Two 287 mm fuel tanks, and the spar box between x = -14 and 64, stand on a floor inside a drone's pod; design that floor, 60 a year. Its top is at z = -50 mm, between frame faces at x = -320 and 378. The shell's inside is about 180 mm from the centreline amidships and 125 mm at the rear. Two 20 mm square longerons run beneath at y = ±102, each held by an M6 bolt at x = 25. Wing bolts with hexagon heads 14 mm across flats pass upward at x = 25; they lean by 1.5°, cross the floor's underside at y = ±41.3, and are turned by a socket from below. Tank fittings 58 mm across hang through at x = -95 and 145, with room for hands and hoses. Straps 38 mm wide pass down at x = -180 and 230, y = ±142, and a 5 mm vent hose at x = 175, y = 158. A hard landing presses each tank down with about 1 kN.

A flat floor with many openings suits laser-cut plywood: light, stiff and easily bonded to frames and longerons.

The load settles the 6 mm. Spread over the 204 mm between longerons, 1 kN bends the floor by 1,000 x 204 / 8 = 25.5 N m. Two 64 mm windows leave 159 mm of a tank's length, so the stress is about 27 MPa, which birch plywood carries.

Windows of 64 x 140 mm lie across the pod at x = -95 and 145, and let the fittings and a hand through. Two more of the same size, at x = -190 and 240, save weight. Slots of 42 x 10 mm take the straps, 24 mm holes the wing bolts, and 6.6 mm holes the longerons' bolts. The socket sets the size of the wing bolts' holes: centred at y = ±40, they lie 1.3 mm off the bolts, so 22 mm would pass only 19.4 mm, while a common 14 mm socket is about 20 mm outside. 24 mm passes 21.4 mm. The vent hose has an 18 mm notch in the edge. The outline is up to 168 mm from the centreline and narrows to 118 mm at the rear, inside the shell.

The part in FreeCAD (millimetres):

```python
"""Deck. Its top lies at z = 0 here, which is z = -50 in the pod."""

import FreeCAD as App
import Part
from FreeCAD import Vector

SIDES = (-1, 1)
FRAME_PLY = 6
CLEAR = {3: 3.4, 4: 4.5, 5: 5.5, 6: 6.6, 8: 9}
POWER_FRAME_X = -326
REAR_FRAME_X = 378
LONGERON_Y = 102
DECK_EDGE = [(POWER_FRAME_X + FRAME_PLY, 165), (100, 168), (230, 156), (REAR_FRAME_X, 118)]
STRAP = (25, 1.5)
SPAR_X = 25
INNER_BLOCK_Y = -440
TANK_GAP = 49
TANK_LENGTH = 287
TANK_BIG, TANK_SMALL = (166, 194, 110), (120, 148, 80)
FLANGE_X = 71
TANK_STRAP_X, TANK_STRAP = 156, 38
VENT_NOTCH = (175, 158)
SEAM_Y = 480

CUT_Z = -FRAME_PLY - 1
CUT_HEIGHT = FRAME_PLY + 2


def blend(a, b, share):
    return tuple(p + (q - p) * share for p, q in zip(a, b))


def corners(length, width):
    return [(i * length / 2, j * width / 2) for i in SIDES for j in SIDES]


def hole(x, y, radius):
    return Part.makeCylinder(radius, CUT_HEIGHT, Vector(x, y, CUT_Z))


def rounded_box(x, y, length, width, radius):
    box = Part.makeBox(length, width, CUT_HEIGHT, Vector(x - length / 2, y - width / 2, CUT_Z))
    upright = [e for e in box.Edges if e.BoundBox.ZLength > CUT_HEIGHT / 2]
    return box.makeFillet(radius, upright)


def slot(x, y, length, width):
    """A slot with round ends, its length along y."""
    r = width / 2
    low, high = y - length / 2 + r, y + length / 2 - r
    a, b = Vector(x + r, low, CUT_Z), Vector(x + r, high, CUT_Z)
    c, d = Vector(x - r, high, CUT_Z), Vector(x - r, low, CUT_Z)
    outline = Part.Wire([
        Part.LineSegment(a, b).toShape(),
        Part.Arc(b, Vector(x, high + r, CUT_Z), c).toShape(),
        Part.LineSegment(c, d).toShape(),
        Part.Arc(d, Vector(x, low - r, CUT_Z), a).toShape(),
    ])
    return Part.Face(outline).extrude(Vector(0, 0, CUT_HEIGHT))


STRAP_Y = blend(TANK_BIG, TANK_SMALL, TANK_STRAP_X / TANK_LENGTH)[0]

outline = [Vector(x, -y, 0) for x, y in DECK_EDGE] + [Vector(x, y, 0) for x, y in DECK_EDGE[::-1]]
deck = Part.Face(Part.makePolygon(outline + outline[:1])).extrude(Vector(0, 0, -FRAME_PLY))

cuts = [
    rounded_box(SPAR_X + x, y, TANK_STRAP + 4, 10, 2)
    for x, y in corners(2 * (TANK_GAP + TANK_STRAP_X), 2 * STRAP_Y + STRAP[1])
]
for side in SIDES:
    cuts.append(hole(SPAR_X, side * (SEAM_Y + INNER_BLOCK_Y), 12))  # wing bolts, which lean, and their socket
    cuts.append(hole(SPAR_X, side * LONGERON_Y, CLEAR[6] / 2))
    for x in (TANK_GAP + FLANGE_X, 215):
        cuts.append(slot(SPAR_X + side * x, 0, 140, 64))

# turned so that the cylinder's seam lies outside the deck
cuts.append(hole(*VENT_NOTCH, 9).rotated(Vector(*VENT_NOTCH, 0), Vector(0, 0, 1), 90))

result = deck.cut(cuts)
Part.show(result)
```
